Two of these hold down the root of each drone arm, a round tube 30 mm across, against a lower clamp half that is 8 mm thick and 44 mm wide, ends 0.5 mm below the tube's centre line and has M3 threads 18.5 mm to each side of it. A 2 mm frame plate lies 19 mm above the centre line and must be removable while the tube stays clamped; it has 6.5 mm holes above those threads and 3.4 mm holes 11 mm to each side for M3 x 8 screws. At full thrust the outer cap of an arm is pulled upward with 1,040 N, and 1,200 caps are needed a year.

The cap must grip the tube and also carry a plate that comes off separately, so it has two pairs of holes. It is milled from aluminium 6061-T6, 8 mm thick like the half below it, then tumbled and anodised.

Its lower faces stop 0.5 mm above the centre line. With the lower half that leaves a 1 mm gap, so the screws squeeze the tube before the halves can meet. The outer holes are 3.4 mm clear, with 1.8 mm of metal both toward the tube and toward the end. Their screw heads stand in the plate's large holes.

The inner pair is threaded M3 for the plate. Each plate screw reaches 6 mm into the cap and stops short of the tube.

Two clamp screws share 1,040 N, or 520 / 5.03 = 103 MPa each before preload. The crown over the tube is only 4 mm thick. It is the weak section, and a pull test must prove it.

The part in FreeCAD (millimetres):

```python
"""Root cap. The tube's centre line is the Z axis, and up is +Y."""

import FreeCAD as App
import Part
from FreeCAD import Vector

ARM_Z = 366  # centre line of a raised arm
CLEAR = {2.5: 2.9, 3: 3.4, 4: 4.5}  # clearance holes
PLATE_Z = 332
LOWER_T = 3
FRAME_GAP = 50
DECK_Z = PLATE_Z + LOWER_T
UPPER_Z = DECK_Z + FRAME_GAP
CLAMP_W = 44
CLAMP_T = 8
CLAMP_BOLT = 18.5
CLAMP_GAP = 1
CLAMP_ROUND = 1
PLATE_BOLT = 11
STUB_D = 30


def clamp_half(low, high):
    """Half a clamp round the stub, between two heights over its centre line."""
    block = Part.makeBox(CLAMP_W, high - low, CLAMP_T, Vector(-CLAMP_W / 2, low, -CLAMP_T / 2))
    corners = [e for e in block.Edges if e.BoundBox.ZLength > CLAMP_T / 2]
    block = block.makeFillet(CLAMP_ROUND, corners)
    stub = Part.makeCylinder(STUB_D / 2, CLAMP_T + 2, Vector(0, 0, -CLAMP_T / 2 - 1))
    return block.cut(stub)


cap = clamp_half(CLAMP_GAP / 2, UPPER_Z - ARM_Z)
for across, d in ((CLAMP_BOLT, CLEAR[3]), (PLATE_BOLT, 3)):
    for side in (1, -1):
        hole = Part.makeCylinder(d / 2, UPPER_Z - ARM_Z + 1, Vector(side * across, 0, 0), Vector(0, 1, 0))
        cap = cap.cut(hole)

result = cap
Part.show(result)
```
